Four columns stand between the base plate and the deck of a bench robot, and a rolled sheet skin is screwed to their sides; 480 are needed a year, for dry indoor use. Heights count from the plate's top: there each column finds a round-ended recess, 14 × 10 mm and 2.2 deep, its long way pointing out from the waist axis, and at 109 mm the deck's underside with a 12 mm bore, 2.2 deep, both with a 6.6 mm hole for an M6 screw on a centre 82.2 mm from the waist axis. The skin's inside lies 90.9 mm from that axis and must rest on the column, with an M3 screw at 25 mm or, at one column, M2.5 screws at 9 and 50 mm, while the arm's working loads put up to 690 N along each column and 250 N across it. The deck and the skin are earthed through the faces on which they are screwed to the columns, and the columns through the plate, so these faces must be bare metal.

Three columns take the M3 screw and one the M2.5 pair. I put all three cross threads in every column, so there is one part to stock.

It is turned from 6061-T6 bar to 17.46 mm, which brings its side out to the skin. The cross threads must face outward, so the foot has a milled tenon, 13.94 × 9.94 mm and 2 mm long, that can't turn in its recess. The top then needs only a round 11.94 mm spigot. Both are shorter than their recesses, so the shoulders carry the load.

Each end is tapped M6, 15 mm deep. The M2.5 threads are only 3.6 mm deep, because the lower one would otherwise run into the M6 hole.

With both ends held, 250 N across gives 250 × 109 / 2 = 13.6 N m, or about 26 MPa at the bored ends. It is anodised after the cross holes are tapped in a jig, with both shoulders and the strip under the skin masked, because anodising insulates and would cut the deck and the skin off from earth.

The model, in build123d:

```python
"""Column. z = 0 is the base plate's underside, 12 mm below its top; x points outward from the waist axis."""

import math
from build123d import *

THREAD_PITCH = {2: 0.4, 2.5: 0.45, 3: 0.5, 4: 0.7, 5: 0.8, 6: 1, 8: 1.25, 10: 1.5}
FIT = 0.03  # gap on each side of the spigot and the tenon
LEAD = 0.5  # lead-in chamfer
PLATE_T = 12
DECK_Z = (121, 131)
COLUMN, COLUMN_ANGLES = 17.46, (-59, -126, 126, 59)
COLUMN_SPIGOT, COLUMN_TENON, COLUMN_ENTRY = 12, (14, 10), 2  # in the deck; in the plate, where it clocks the column; how far both enter
BARREL_LOW_SCREWS = (COLUMN_ANGLES[1:], 37)
LABEL_SCREWS = (21, 62)
SIDE = Location(Plane.XZ)
ALONG_X = Rot(0, 90, 0)
FLOOR = Location()
UP = (Align.CENTER, Align.CENTER, Align.MIN)
CENTRE = [(0, 0)]


def size(span):
    return span[1] - span[0]


def contour(profile):
    """A turned section (diameter, z, edge) as (radius, z, arc to here); edge is a chamfer, or a round if negative."""
    points, out = [Vector(p[0] / 2, p[1]) for p in profile], []
    for k, p in enumerate(profile):
        edge, here = p[2] if len(p) > 2 else 0, points[k]
        back, on = (points[k - 1] - here).normalized(), (points[(k + 1) % len(points)] - here).normalized()
        if edge:
            a, b = here + back * abs(edge), here + on * abs(edge)
            out += [(a.X, a.Y, 0), (b.X, b.Y, math.copysign(edge, on.cross(back).Z) if edge < 0 else 0)]
        else:
            out.append((here.X, here.Y, 0))
    return out


def turn(profile, mode=Mode.ADD, frame=FLOOR):
    """Revolves a section about z."""
    points = contour(profile)
    with BuildSketch(Plane(frame * SIDE)) as section:
        with BuildLine():
            for a, b in zip(points[-1:] + points, points):
                RadiusArc(a[:2], b[:2], -b[2]) if b[2] else Line(a[:2], b[:2])
        make_face()
    revolve(section.sketch, Axis(frame), mode=mode)


def rod(points, d, span, frame=FLOOR, mode=Mode.ADD):
    with Locations(*[frame * Pos(x, y, min(span)) for x, y in points]):
        Cylinder(d / 2, abs(size(span)), align=UP, mode=mode)


def drill(points, d, span, frame=FLOOR):
    rod(points, d, span, frame, Mode.SUBTRACT)


def tap(points, m, z, depth, frame=FLOOR):
    """Blind threads from z; the tap drill goes two pitches deeper."""
    drill(points, m, (z, z + depth), frame)
    drill(points, m - THREAD_PITCH[m], (z, z + depth + math.copysign(2 * THREAD_PITCH[m], depth)), frame)


def rim(builder, side=1):
    """The outer edges of the top face, or of the bottom one."""
    return builder.faces().sort_by(Axis.Z)[-1 if side > 0 else 0].outer_wire().edges()


def radial(angle, z=0):
    """A frame whose z points outward from the upright axis."""
    return Rot(0, 0, angle) * Pos(0, 0, z) * ALONG_X


def column_tenon(play=0):
    with BuildSketch() as plan:
        SlotOverall(COLUMN_TENON[0] - play, COLUMN_TENON[1] - play)
    return plan.face()


COLUMN_Z = (PLATE_T - COLUMN_ENTRY, DECK_Z[0] + COLUMN_ENTRY)
COLUMN_SECTION = [(0, COLUMN_Z[0]), (COLUMN, COLUMN_Z[0]), (COLUMN, DECK_Z[0], LEAD), (COLUMN_SPIGOT - 2 * FIT, DECK_Z[0]),
                  (COLUMN_SPIGOT - 2 * FIT, COLUMN_Z[1], LEAD), (0, COLUMN_Z[1])]
COLUMN_THREAD = 15

with BuildPart() as column:
    turn(COLUMN_SECTION)
    with BuildSketch(Plane.XY.offset(COLUMN_Z[0])):
        Circle(COLUMN)
        add(column_tenon(2 * FIT), mode=Mode.SUBTRACT)
    extrude(amount=COLUMN_ENTRY, mode=Mode.SUBTRACT)
    chamfer(rim(column, -1), LEAD)
    tap(CENTRE, 6, COLUMN_Z[0], COLUMN_THREAD)
    tap(CENTRE, 6, COLUMN_Z[1], -COLUMN_THREAD)
    tap(CENTRE, 3, COLUMN / 2, -7, radial(0, BARREL_LOW_SCREWS[1]))
    for z in LABEL_SCREWS:
        tap(CENTRE, 2.5, COLUMN / 2, -3.6, radial(0, z))

result = column.part
```
